Design the insulator that holds a robot's two charging contacts, 48 V and 20 A. It sits in an open steel bay at the tail, in coolant mist.

Datum: the middle of its underside.
- Contacts: two copper plates under it, 56 mm wide, 30 deep and 4 thick, centred at ±38 mm. Each has two M4 screws, 18 mm either side of its centre, which run up to nuts on top; one of the two also holds the cable's lug.
- Each screw runs in a brass sleeve, 8 mm outside and 30 long, that carries the clamping force.
- Bay wall behind: two 5.5 mm holes at ±38 mm, 15 mm up. Their M5 screws reach 13 mm past the wall.
- Cover in front, 2 mm thick: three 4.5 mm holes at 0 and ±62 mm, 15 mm up, for M4 × 12 screws.

The bay is 46 mm deep, with 80 mm free to each side. One per robot, 100 a year.

Acetal insulates, takes up little water and holds a cut thread, but it creeps under a tight screw. So the sleeves must take the contact screws' force. A block as high as they are, 30 mm, would be too high: 40 K warmer, it outgrows the brass by 30 × 40 × (110 − 19) × 10⁻⁶ = 0.11 mm and takes the force itself. So the block is 29.7 mm high, and the sleeves stand 0.3 mm out of its top. That leaves 0.3 − 0.11 = 0.19 mm for the water it takes up and for the tolerances of mill and sleeves. The contacts get 0.3 mm of play up and down, which their cables follow. Its four upright holes are 8.1 mm, an easy fit on the sleeves.

The contacts' outer edges lie 132 mm apart; a length of 150 covers them and leaves material outside the cover's end screws. A depth of 40 mm, with cover and screw heads, stays inside the 46 mm bay.

The M5 threads in the back are 14.5 mm deep for 13 mm of screw, and lie midway between two sleeve holes. The M4 threads in front are 11.5 deep, and their core holes end 3 mm in front of the sleeve holes.

At 100 a year it is sawn from bar, milled to height, since bar is sold oversize, then drilled and tapped in a jig. A mould would never pay.

CAD program (CadQuery, mm):

```python
"""Dock block. Carries the two docking contacts on its underside. It only insulates: brass sleeves take the current and the screws' clamping force."""

import cadquery as cq

BOND = 0.1  # play of the sleeves in their holes
PITCH = {2: 0.4, 2.5: 0.45, 3: 0.5, 4: 0.7, 5: 0.8, 6: 1, 8: 1.25, 10: 1.5, 12: 1.75}
DOCK = (40, 150, 30)  # its height is the sleeves'
SLEEVE_PROUD = 0.3  # the block is lower than its sleeves, so that warm or damp acetal doesn't take the screws' force
CONTACT_SLEEVE = (4.3, 8)


def tapped(plane, points, size, depth):
    """A blind thread, with its core hole two pitches deeper."""
    return (
        cq.Workplane(plane)
        .pushPoints(points)
        .circle(size / 2)
        .extrude(-depth)
        .pushPoints(points)
        .circle((size - PITCH[size]) / 2)
        .extrude(-(depth + 2 * PITCH[size]))
    )


DOCK_SCREW_YS = (-38, 38)
CONTACT_SCREWS = [(0, -18), (0, 18)]
COVER_SCREWS = [(-62, 0), (0, 0), (62, 0)]

dock_side = cq.Plane(origin=(DOCK[0] / 2, 0, DOCK[2] / 2), xDir=(0, 1, 0), normal=(1, 0, 0))
cover_side = cq.Plane(origin=(-DOCK[0] / 2, 0, DOCK[2] / 2), xDir=(0, -1, 0), normal=(-1, 0, 0))

block = (
    cq.Workplane("XY")
    .box(*DOCK[:2], DOCK[2] - SLEEVE_PROUD, centered=(True, True, False))
    .faces(">Z")
    .workplane(origin=(0, 0, 0))
    .pushPoints([(x, y + dock_y) for dock_y in DOCK_SCREW_YS for x, y in CONTACT_SCREWS])
    .hole(CONTACT_SLEEVE[1] + BOND)
    .cut(tapped(dock_side, [(y, 0) for y in DOCK_SCREW_YS], 5, 14.5))
    .cut(tapped(cover_side, COVER_SCREWS, 4, 11.5))
)

result = block
```
